A portal has a low tie and a top beam, 2,490 mm long between its uprights. Please design the post that joins them at mid-span. Heights are from the floor, depths from the uprights' front faces.

The tie's top is at 430 mm and runs from 100 to 200 mm deep; its corners have a radius of 8 mm. It has a 50 mm cable hole at 160 mm deep. The top beam's back face is at 120 mm deep, from 2,670 to 2,790 mm high; its corners have a radius of 8 mm too. The uprights end at 200 mm deep, and a moving frame sweeps the space up to 98 mm.

On the beam above the post sits a drive of about 20 kg, whose base plate lies at 2,790 mm and reaches back to 168 mm deep. In an emergency stop it tries to roll the beam about its length with 330 N m. Two motor leads, 10 and 7 mm thick, must rise from the tie's hole to the top, protected. Indoors, dusty. 120 a year.

The post has to hold the beam against rolling and hide two leads, so a hollow section does both jobs. I use S235 square tube, 80 x 80 x 3, sawn to 2,360 mm and welded.

Eighty millimetres fills the depth between the beam's back face and the back of the uprights. The post's front stays 22 mm behind the moving frame. It stands on the tie, and its front face lies against the beam's back over the 104 mm between the rounded corners, which gives the weld a good lever against the roll. The back wall comes over the tie's rounded corner, so its seam there has to fill a gap that opens from about 2 mm at the wall's inside to 8 mm at its outside.

The section modulus is about 22,000 mm³, so 330 N m makes 15 MPa. The weight of the drive is trivial for it. A thicker wall would gain nothing.

Inside there are 74 mm for the leads. The tube sits centred over the tie's cable hole. At the top, 29 mm of its inside stay open behind the drive's base plate, so it needs no holes of its own. Two square cuts shape it, and the top's inner edge is deburred, since the leads pass over it.

The model, in FreeCAD:

```python
"""Middle post. x points up; the origin is the post's middle, 1,610 mm above the floor and 160 mm deep."""

import FreeCAD as App
import Part
from FreeCAD import Vector

PORTAL_H = 2790
TIE_H = 180
POST_W, POST_H, POST_WALL, POST_R = 80, 80, 3, 6
TIE_Z = 340
TIE_TOP = TIE_Z + TIE_H / 2
length = PORTAL_H - TIE_TOP


def rounded_bar(w, h, r):
    bar = Part.makeBox(length, w, h, Vector(-length / 2, -w / 2, -h / 2))
    return bar.makeFillet(r, [e for e in bar.Edges if abs(e.Length - length) < 1e-6])


outer = rounded_bar(POST_W, POST_H, POST_R)
inner = rounded_bar(POST_W - 2 * POST_WALL, POST_H - 2 * POST_WALL, POST_R - POST_WALL)

result = outer.cut(inner)
Part.show(result)
```
